- Guides an upright stack of nested paper cups in a turret of four, and lets it slide down freely.
- Cup: rim 84 mm, height 62 mm, nesting at 8 mm. Each tube must hold at least 60.
- Datum: the fixed plate on which the waiting stacks slide, with heights measured upwards.
- A fixed arm passes over the tubes with its underside at 611.
- Two discs, 2 mm thick with holes of 90.2 mm, hold the tube by welds. Their undersides are at 13 and 567.
- Neighbouring tubes have their axes 113 mm apart.
- The turret turns at 6 rpm. The cups weigh about 0.3 kg.
- Seen by customers, wiped with food cleaner.
- 1,200 a year.

Sixty cups stand 62 + 59 x 8 = 534 mm high. The room under the arm allows more, so the tube is 600 mm long and takes 68 cups, which stand 598 mm high. It hangs 5 mm above the plate and ends 6 mm below the arm, so it turns free of both.

A round tube guides the rims all round. With 90 mm outside and a 1.5 mm wall the bore is 87 mm, which gives the rim 1.5 mm on each side: enough to slide, too little for a cup to tilt far.

That is a plain length of 304 tube, sawn square and deburred. It has no holes or flanges, as the discs are welded to its outside. Stainless steel suits the food space and polishes well for the window.

The model, in OpenSCAD:

```openscad
// Cup tube. z = 0 is its lower end, 5 mm above the plate from which the brief measures.

$fn = 192;

THIN = 1.5;
CUP_TUBE_D = 90;
CUP_TUBE_L = 600;

module disc(d, bore) {
    difference() {
        circle(d = d);
        circle(d = bore);
    }
}

module cup_tube() {
    linear_extrude(CUP_TUBE_L)
        disc(CUP_TUBE_D, CUP_TUBE_D - 2 * THIN);
}

cup_tube();
```
